- Purpose: fixes the end of a router's beam to two sliding rail blocks and passes on the lift.
- Datum: midway between the blocks' centres; (forward, up) in mm.
- Rail blocks: at (±42, 0), each with four M3 threads, 3.5 mm deep, on a 20 mm square.
- Beam's end brace, on the other face: M5 screws arrive at (−57, 66), (−21, 58) and (−63, 26). No spanner reaches behind.
- Lift bracket, on the blocks' side: two M5 screws at (±11, 90.5), 61 N upward.
- Upper stop: its underside lies 61 to 68 forward. At the top of travel it is level with the blocks' centres, and a switch in front of it, with its lever 69 to 73 forward, must be pressed.
- The carriage runs up against the brace's side, so that face must be flush. It also presses the carriage's home switch, at about (9, 20).
- One flat blank should also serve the beam's far end, where a 9.5 mm screw head sits at (14.5, 43.5).
- 1,000 a year for this end.

Everything on the carriage's side has to be flush, and that sets the thickness. An M5 countersunk head is 3.1 mm deep, so 5 mm of metal leaves 1.9 mm under it. A printed plate that thin would creep round the heads. With 5 mm, an M3 x 8 screw also enters the rail block by 3 mm of its 3.5.

I choose 5052 aluminium sheet: light, and easily cut by laser, which needs no tool at this volume. The eight M3 and two M5 holes are then drilled and countersunk in a jig. Countersinking from one face or the other makes the plate for either end, so the blank also has the 10 mm hole for the far end's screw head.

The brace's screws can't be reached from behind, so three clinch nuts are pressed in. A tab runs 75 mm forward with its top level with the blocks' centres, where it meets the stop and the switch. The corners have a 3 mm radius.

The part in FreeCAD (millimetres):

```python
"""Right end plate. Joins the beam to two rail blocks; countersunk where the brace and the carriage come against it.

y runs forward and z up; the brief's datum lies at y = 33, z = 72. The brace's side is x = -18, the blocks' side x = -13.
"""

import FreeCAD as App
import Part
from FreeCAD import Vector

X = Vector(1, 0, 0)
SUNK_HEAD = {3: 6.72, 4: 8, 5: 11.2}  # ISO 10642 and wood screws, 90 degrees
CLINCH_SHANK = 6.4
BLOCK_H = 13
BLOCK_HOLES = 20
PULLEY_HUB = 6
PULLEY_FACE = 11
PULLEY_AT = 8  # hub from the motor's face
BELT_DROP = PULLEY_AT + PULLEY_HUB + 1 + PULLEY_FACE / 2  # middle of the belt from the motor's face
IDLER_D = 12
IDLER_OFFSET = 14
BELT_OFFSET = IDLER_OFFSET + IDLER_D / 2  # belt's back from the pulley's axis
END_BOLTS = [(-24, 138), (12, 130), (-30, 98)]  # end brace to end plate
END_PLATE_T = 5
RAIL_YS = (-9, 75)
BLOCK_Z = 72
Z_MOTOR_Y = sum(RAIL_YS) / 2
TAB_TOP = 72  # the end plate's tab meets the Z stop
END_PLATE = [(-23, 56), (108, 56), (108, TAB_TOP), (89, TAB_TOP), (89, 100), (58, 172), (-15, 172), (-38, 135), (-38, 90), (-23, 75)]
STUB_Z = (153, 172)
STUB_BOLTS = 11
X_MOTOR, X_MOTOR_Z = (58, 60), 136
X_BELT_Y, X_BELT_Z = X_MOTOR[1] - BELT_OFFSET, X_MOTOR_Z - BELT_DROP
HOLDER_OFFSET = 7.5


def square(pitch):
    return [(i * pitch / 2, j * pitch / 2) for i in (-1, 1) for j in (-1, 1)]


def countersink(at, d, depth):
    """A cutter for a countersunk screw, from the flush top of its head at a point, along x."""
    hole = Part.makeCylinder((d + 0.5) / 2, depth, at, X)
    head = Part.makeCone(SUNK_HEAD[d] / 2, d / 2, (SUNK_HEAD[d] - d) / 2, at, X)
    return hole.fuse(head)


BLOCK_SCREWS = [Vector(-BLOCK_H - END_PLATE_T, y + dy, BLOCK_Z + dz) for y in RAIL_YS for dz, dy in square(BLOCK_HOLES)]
STUB_FIXING = [Vector(-BLOCK_H - END_PLATE_T, Z_MOTOR_Y + k * STUB_BOLTS, sum(STUB_Z) / 2) for k in (-1, 1)]
DRAW_SCREW_HOLE = (X_BELT_Y + HOLDER_OFFSET, X_BELT_Z, 10)
END_PLATE_HOLES = [(y, z, CLINCH_SHANK) for y, z in END_BOLTS] + [DRAW_SCREW_HOLE]
END_PLATE_SUNK = [(at, 3) for at in BLOCK_SCREWS] + [(at, 5) for at in STUB_FIXING]
END_PLATE_CORNER = 3

points = [Vector(-BLOCK_H, y, z) for y, z in END_PLATE]
outline = Part.makePolygon(points + points[:1])
part = Part.Face(outline).extrude(Vector(-END_PLATE_T, 0, 0))
corners = [e for e in part.Edges if e.BoundBox.XLength > END_PLATE_T / 2]
part = part.makeFillet(END_PLATE_CORNER, corners)

for y, z, d in END_PLATE_HOLES:
    part = part.cut(Part.makeCylinder(d / 2, END_PLATE_T, Vector(-BLOCK_H - END_PLATE_T, y, z), X))
for at, d in END_PLATE_SUNK:
    part = part.cut(countersink(at, d, END_PLATE_T))

result = part
Part.show(result)
```
